An air cylinder in a small gripper needs its open end closed, with the piston rod passing through. Zero is the level at which the piston's rim stops against this part; sizes in mm, z outward.

1. It fits a bore of 16.6, which opens in a cone, at 30 degrees to the axis, to 17.1 at z 2.9. A flat plate with a 5.6 hole is screwed down there.
2. The rod is 4.97, hardened and ground, and slides 13.5. This part is its upper guide and should hold it straight.
3. Bought O-rings: 5 x 1.5 for the rod, 15 x 1 for the bore.
4. A spring, 11.7 outside and 9.7 inside, presses on the inner face with 17 to 31 N and must stay centred.
5. The piston's rim, 12.1 inside and 14.5 outside, lands on the same face.
6. Air at 8 bar, 5 to 60 °C. Before the plate is on, it must not sink into the bore.
7. 10,000 a year.

The rod slides in it and the piston lands on it, so I choose acetal, which runs well on ground steel. It is turned in one chucking, which keeps the rod's hole and both seal glands true to the rim.

Only 2.9 mm lies between the piston's stop and the plate. The rod's gland takes 1.75 mm of it and is open at the top, where the plate closes it; that saves a wall. To win guide length I add a boss inward, 1.75 mm long and 9.3 mm across. It stands inside the spring with 0.4 mm of play and so centres it too.

The rod's O-ring is squeezed by only about an eighth, because it slides. The outer one stands still and gets just over a fifth. The rim is 16.58 mm, a close fit, since it locates the rod. At the top it flares into a short cone that rests in the bore's own cone and keeps the cap from sinking.

The part in OpenSCAD (millimetres):

```openscad
// Cap. Shuts the cylinder, guides the rod and seats the spring. The gland of the rod's seal is open to the plate above.

$fn = 96;
eps = 0.01;

COAT = 0.025;  // what hard anodising takes from the diameter of the bore that the cap fits
FOR_COAT = COAT + 0.01;  // that bore is cut so much over size before anodising, and finishes in the middle of H8
BORE = 16;
MOUTH_D = 16.6;
SEAL_LEAD_ANGLE = 30;
GLAND_DEEP = 1.3;
GLAND_W = 1.75;
CAP_GLAND_DEEP = 0.78;
CAP_GLAND_W = 1.3;
ROD_BORE = 5;
SPRING_D = 11.7;
WIRE = 1;
SPRING_BORE = SPRING_D - 2 * WIRE;
SPRING_PLAY = 0.4;
CAP_D = MOUTH_D - 0.02;
CAP_WALL = 1.15;
CAP_LAND = 0.9;
CAP_H = CAP_WALL + GLAND_W;
CAP_LIP = 0.2;  // a cone that lies over the mouth's lead-in and keeps the cap from sinking
CAP_ROOT_D = MOUTH_D + FOR_COAT - 2 * CAP_GLAND_DEEP;
ROD_GLAND_D = ROD_BORE + 2 * GLAND_DEEP;
BOSS_D = SPRING_BORE - SPRING_PLAY;
BOSS_H = 1.75;  // lengthens the rod's guide, and centres the spring
LAND_EDGE = 0.2;
LEAD_SLOPE = tan(SEAL_LEAD_ANGLE);

// A body of revolution through [diameter, depth] steps; it goes down from z = 0.
module round_tool(steps) {
    rotate_extrude()
        polygon(concat(
            [for (s = steps) [s[0] / 2, -s[1]]],
            [[0, -steps[len(steps) - 1][1]], [0, -steps[0][1]]]
        ));
}

// Steps of a hole's 90 degree countersink.
function sunk(d, sink, depth = 0) = [[sink, depth], [d, depth + (sink - d) / 2]];

boss = BOSS_D / 2;
rim = CAP_D / 2;

module section() {
    difference() {
        polygon(concat(
            [[0, -BOSS_H], [boss - LAND_EDGE, -BOSS_H], [boss, -BOSS_H + LAND_EDGE]],
            // fillet at the root of the boss
            [for (i = [0:12])
                let (a = 180 - 90 * i / 12)
                [boss + LAND_EDGE + LAND_EDGE * cos(a), -LAND_EDGE + LAND_EDGE * sin(a)]],
            [[rim - LAND_EDGE, 0], [rim, LAND_EDGE],
             [rim, CAP_H - CAP_LIP / LEAD_SLOPE], [rim + CAP_LIP, CAP_H], [0, CAP_H]]
        ));
        translate([CAP_ROOT_D / 2, CAP_LAND])
            square([BORE, CAP_GLAND_W]);
    }
}

difference() {
    rotate_extrude()
        section();
    translate([0, 0, CAP_H])
        round_tool(concat(
            [[ROD_GLAND_D + 2 * LAND_EDGE, -eps]],
            sunk(ROD_GLAND_D, ROD_GLAND_D + 2 * LAND_EDGE),
            [[ROD_GLAND_D, GLAND_W]],
            sunk(ROD_BORE, ROD_BORE + LAND_EDGE, GLAND_W),
            [[ROD_BORE, CAP_H + BOSS_H + eps]]
        ));
}
```
